A cover is wanted over a linear slide at the back of a clean-room instrument; it keeps particles off open wafers and is wiped down daily. Datum is the left wall's inner face, the slide beam's rear face and the bench. The beam is 521.5 mm long, its top 228 mm high, with M4 threads in its rear face at x = 28.5, 168.5, 308.5 and 448.5, 200 mm up; the rear panel below ends at 179.5 mm. A cable chain inside reaches 250.5 mm. A wall 97.5 to 99 mm forward, from x = 136 to 402.5 mm, ends 242.5 mm up; to the right of it the moving arm's blade reaches out forward, up to 231 mm high. Through the right end pass a moving arm with fittings (72 to 94 mm forward, up to 241.5 mm high), a microscope table (from 54 mm forward, up to 210 mm) and a fixed block (up to 52 mm forward, 202 mm high). A tube guide hangs from an M5 screw at x = 503.5, 83 mm forward. Yearly need: 40.

Daily wiping and a visible place call for polished stainless. I use 1.5 mm 304, laser cut and bent from one blank; 40 a year would not pay for a drawn or moulded cover.

The back lies flat on the beam and takes four M4 screws. The top is 253 mm high, which leaves 1 mm over the chain. At the front a short lip turns down to 243 mm, half a millimetre above the wall, so the two close the slide off along the wall's length.

The end wall is stepped to follow what moves through it. It is open up to 243 mm for the arm's fittings, then to 213 mm over the table, and it comes down to 203 mm over the fixed block. That leaves gaps of 1.5, 3 and 1 mm in height. One straight opening would have been simpler to cut but would leave much of the end open. All free edges are broken by 0.25 mm.

CAD program (build123d, mm):

```python
"""Arm housing.

x = 0 lies 1.5 left of the left wall's inner face, y = 0 lies 218 ahead of the slide beam's rear face and y runs to the rear; z = 0 is the bench.
"""

from collections import Counter, namedtuple
from build123d import *

RIGHT = (1, 0, 0)
LEFT = (-1, 0, 0)
BACK = (0, 1, 0)
UP = (0, 0, 1)
SKIN = 1.5
BEND = 2
EDGE_BREAK = 0.25  # on cut edges that a hand meets: the sheet is brushed ahead of its finish
REAR = 218
HOUSING_END, HOUSING_FRONT, HOUSING_TOP, HOUSING_LIP, HOUSING_HEM = 526, 120, 253, 243, 180
ARM_WAY = [(149, 213), (166, 203)]  # steps of the housing's end wall, over the arm, the raised stage and the docking block
TUBE_GUIDE_AT = (505, 135, HOUSING_TOP - SKIN)
TUBE_GUIDE_WASHER = (5.3, 15, 1)
OUTSIDE = REAR + SKIN
Screws = namedtuple("Screws", "name kind m length grip sink places")
CAP = "ISO4762"
BUTTON = "ISO7380"
SUNK = "ISO10642"
SHOULDER = "shoulder screw"
CLEARANCE = {3: 3.4, 4: 4.5, 5: 5.5, 8: 9}
COUNTERBORE = {3: 6.5, 4: 8, 5: 10, 8: 15}
HEADS = {CAP: {3: (5.5, 3), 4: (7, 4), 5: (8.5, 5), 8: (13, 8)}, BUTTON: {3: (5.7, 1.65), 4: (7.6, 2.2), 5: (9.5, 2.75)},
         SUNK: {3: (6.72, 1.86), 4: (8.96, 2.48), 5: (11.2, 3.1)}, SHOULDER: {4: (9, 4)}}
SCREWS = []


def facing(at, way, across=None):
    """A place whose z axis points the given way."""
    return Plane(at, x_dir=across or (BACK if way in (LEFT, RIGHT) else RIGHT), z_dir=way).location


def screws(name, kind, m, length, grip, out, heads, sink=0):
    """Screws that enter a face at `heads`, sit `sink` below it, and pass `grip` before their thread takes."""
    SCREWS.append(Screws(name, kind, m, length, grip, sink, [facing(Vector(at) - Vector(out) * sink, out) for at in heads]))
    return SCREWS[-1]


HOUSING_SCREWS = screws("Housing screw", BUTTON, 4, 8, SKIN, BACK, [(x, OUTSIDE, 200) for x in (30, 170, 310, 450)])
TUBE_GUIDE_SCREWS = screws("Tube guide screw", BUTTON, 5, 10, SKIN + TUBE_GUIDE_WASHER[2], UP, [(*TUBE_GUIDE_AT[:2], HOUSING_TOP + TUBE_GUIDE_WASHER[2])])
CUT = Mode.SUBTRACT


def at_x(x):
    return Plane.YZ.offset(x)


def at_y(y):
    return Plane.XZ.offset(-y)


def outline(*corners):
    """A sketch through corners (u, v) or (u, v, radius)."""
    with BuildSketch() as shape:
        Polygon(*[c[:2] for c in corners], align=None)
        for u, v, *radius in corners:
            if radius:
                fillet(shape.vertices().sort_by_distance((u, v, 0))[0], radius[0])
    return shape.sketch


def inner_side(line, t):
    """The corners of a bent sheet's other face; the sheet lies left of the line."""
    points = [Vector(*c[:2]) for c in line]
    lefts = [Vector(0, 0, 1).cross((b - a).normalized()) for a, b in zip(points, points[1:])]
    pairs = zip([lefts[0], *lefts], [*lefts, lefts[-1]])
    return [(*tuple(p + (a + b) * (t / (1 + a.dot(b))))[:2], *c[2:]) for p, c, (a, b) in zip(points, line, pairs)]


def folded(line, t=SKIN):
    """Section of a sheet that is bent left at each corner (u, v, inside radius) of its outer face."""
    return outline(*[(u, v, *[r + t for r in radius]) for u, v, *radius in line], *reversed(inner_side(line, t)))


def turned(*corners):
    """A solid of revolution about z from corners (r, z)."""
    with BuildPart() as solid:
        with BuildSketch(Plane.XZ):
            add(outline(*corners))
        revolve(axis=Axis.Z)
    return solid.part


def prism(section, plane, amount):
    with BuildPart() as solid:
        with BuildSketch(plane):
            add(section)
        extrude(amount=amount)
    return solid.part


def sink_tool(tool, origin, places):
    """Cuts the tool at each place; origin is where the piece stands in the product."""
    with Locations(*[Pos(-Vector(origin)) * at for at in places]):
        add(tool, mode=CUT)


def clearance_holes(origin, *groups):
    for s in groups:
        r, head = CLEARANCE[s.m] / 2, HEADS[s.kind][s.m][0] / 2
        mouth = [(0, 0), (head, 0), (r, r - head)] if s.kind == SUNK else [(0, 0), (r, 0)]
        if s.sink:
            mouth = [(0, s.sink), (COUNTERBORE[s.m] / 2, s.sink), (COUNTERBORE[s.m] / 2, 0), (r, 0)]
        sink_tool(turned(*mouth, (r, -s.grip), (0, -s.grip)), origin, s.places)


ORIGIN = (0, 0, 0)


def break_edges(sheet, size, welded=None):
    """Breaks a sheet's cut edges on both faces. Round holes stay square, and so would a seam welded along a given line; this cover has none."""
    def is_skin(face):
        at = face.edges().sort_by(SortBy.LENGTH)[-1] @ 0.5
        return not sheet.part.is_inside(at - face.normal_at(at) * (SKIN + size))

    def is_seam(edge):
        return welded and abs((edge % 0.5).X) < 0.5 and seam.distance_to(tuple(edge @ 0.5)[1:]) < size

    if size:
        seam = welded and outline(*inner_side(welded, SKIN)).wire()
        borders = Counter(edge for face in sheet.faces().filter_by(is_skin) for edge in face.edges())
        chamfer([edge for edge, skins in borders.items() if skins == 1 and not edge.is_closed and not is_seam(edge)], size)


edge = EDGE_BREAK

top_end = HOUSING_END - BEND - SKIN
y0, y1 = HOUSING_FRONT + BEND + 2 * SKIN, OUTSIDE - BEND - 2 * SKIN
with BuildPart() as housing:
    add(prism(folded([(OUTSIDE, HOUSING_HEM), (OUTSIDE, HOUSING_TOP, BEND), (HOUSING_FRONT, HOUSING_TOP, BEND), (HOUSING_FRONT, HOUSING_LIP)]), at_x(SKIN),
              top_end - 2 * SKIN))
    (way, sole), (step, hem) = ARM_WAY
    add(prism(folded([(HOUSING_END, hem), (HOUSING_END, HOUSING_TOP, BEND), (top_end - SKIN, HOUSING_TOP)]), at_y(y1), y1 - y0))  # end wall
    add(prism(outline((y0, hem), (step, hem), (step, sole, 2), (way, sole), (way, HOUSING_LIP, 2), (y0, HOUSING_LIP)), at_x(HOUSING_END), -SKIN), mode=CUT)
    clearance_holes(ORIGIN, HOUSING_SCREWS, TUBE_GUIDE_SCREWS)
    break_edges(housing, edge)

result = housing.part
```
